Requirements for the spring that opens a robotic finger after a cord has folded it:

- It sits round a 4 mm sleeve on the knuckle's axis, in a pocket 4.8 mm wide and 6.8 mm in diameter.
- One end bears in the finger's half of the knuckle, the other in the palm's half. Each has a hole 1.6 x 2.4 mm, reaching 12.5 mm from the axis. With the finger upright the holes point in opposite directions, just behind the axis.
- The finger folds 80°. Fully folded, its weight and a cap ask for 19 N mm, with cord drag on top.
- The finger must also be held firmly upright.
- The drive gives 45 N mm for steady use and should keep a good part of it.
- Four are needed a year.

The pocket suits a torsion spring. Between the 19 N mm asked for and the drive's 45, I aim for about 26 when folded.

Six turns of 0.6 mm wire at 5.6 mm mean diameter give about 11.5 N mm per radian, legs included. Wound up 50° when fitted, the spring holds the finger upright with 10 N mm. At 80° of fold it reaches 26 N mm. The wire's bending stress is then 32 x 26 / (π x 0.6³) = 1230 MPa, which calls for hard-drawn spring steel.

Folding winds the coil tighter. Its bore shrinks from 5.0 to about 4.8 mm and stays clear of the sleeve. The coil is 4.35 mm wide in its 4.8 mm pocket.

Both legs are straight and end 12 mm from the axis. The spring is wound on an arbor, short of its fitted turns by the preload.

CAD program (build123d, mm):

```python
"""Return spring. Music wire, right-handed; folding winds it tighter. It opens the finger with 10 N mm upright and 26 folded, where
the middle finger's weight and payload ask 19. The wire then bears 1240 MPa, half its strength."""

from build123d import *

SPRING_WIRE = 0.6
SPRING_D = 5.6
SPRING_TURNS = 6
SPRING_SPAN = 3.75
SPRING_LEG = 12


def spring_tip(way):
    """The end of the leg in the finger's half of the knuckle (1) or in the palm's half (-1), with z the coil's axis."""
    return Vector(SPRING_D / 2, way * SPRING_LEG, SPRING_SPAN * (way > 0))


with BuildPart() as spring:
    with BuildLine() as wire:
        coil = Helix(SPRING_SPAN / SPRING_TURNS, SPRING_SPAN, SPRING_D / 2)
        Spline(spring_tip(-1), coil @ 0, tangents=((0, 1, 0), coil % 0))
        Spline(coil @ 1, spring_tip(1), tangents=(coil % 1, (0, 1, 0)))
    with BuildSketch(Plane(spring_tip(-1), z_dir=(0, 1, 0))):
        Circle(SPRING_WIRE / 2)
    sweep(path=wire.wire())

result = spring.part
```
